Fitters tighten this screw to clamp a wire in a plastic terminal block. It turns against a fixed brass contact and draws a threaded steel cage upwards. All heights are from the contact's top face, on which the screw bears.

- Cage: tapped M2.5 x 0.45 through a 1.2 mm roof, which lies at 0.2 to 1.4 when open and at 2.7 to 3.9 when shut.
- Housing: a round chamber of 4.0 mm, ending at 7.4 under a collar with a 3.3 mm opening. The screw is loaded from below and must never come out at the top.
- When undone too far, it must leave the cage's thread before it reaches the collar.
- Driver: flat blade, 0.5 x 3 mm, through the collar.
- Tightening torque 0.4 N·m, which gives about 850 N of thrust on the contact.
- Indoor cabinet air; 520,000 pieces a year.

At 0.4 N·m the M2.5 core, 1.95 mm across, sees 16 × 400/(π × 1.95³) = 275 MPa of shear. A soft screw with a yield of 320 MPa gives way at about 185, so I use boron steel 23MnB4 hardened to class 10.9. Half a million a year suits cold heading in two blows and a rolled thread, with zinc plating against rust.

The head is 3.8 mm across: it turns freely in the 4.0 mm chamber, and the collar overlaps it by 0.25 mm all round. The shank is 4.5 mm long, which keeps the head 0.6 mm above the cage when shut. The thread covers the first 4.05 mm, just past the cage's highest position at 3.9.

With a head 1.5 mm high the screw ends at 6.0, so it can rise 1.4 mm before the collar. Its full thread is out of the open cage after 1.2 mm. The slot is 0.7 mm wide and 0.8 deep for the 0.5 mm blade. The point is flat, with a 0.25 mm chamfer that helps it start in the thread, and bears on a 2 mm circle.

The part in CadQuery (millimetres):

```python
"""Clamp screw. Slotted cheese-head screw; its flat point bears on the contact."""

import cadquery as cq

HEAD_D, HEAD_H, HEAD_R, KERF_W, KERF_DEPTH = 3.8, 1.5, 0.15, 0.7, 0.8
SCREW_D = 2.5
SHANK_L = 4.5
POINT = 0.25

screw = (
    cq.Workplane("XY")
    .circle(SCREW_D / 2)
    .extrude(SHANK_L)
    .faces("<Z")
    .edges()
    .chamfer(POINT)
    .faces(">Z")
    .workplane()
    .circle(HEAD_D / 2)
    .extrude(HEAD_H)
    .faces(">Z")
    .edges()
    .fillet(HEAD_R)
    .faces(">Z")
    .workplane()
    .rect(2 * HEAD_D, KERF_W)
    .cutBlind(-KERF_DEPTH)
)

result = screw
```
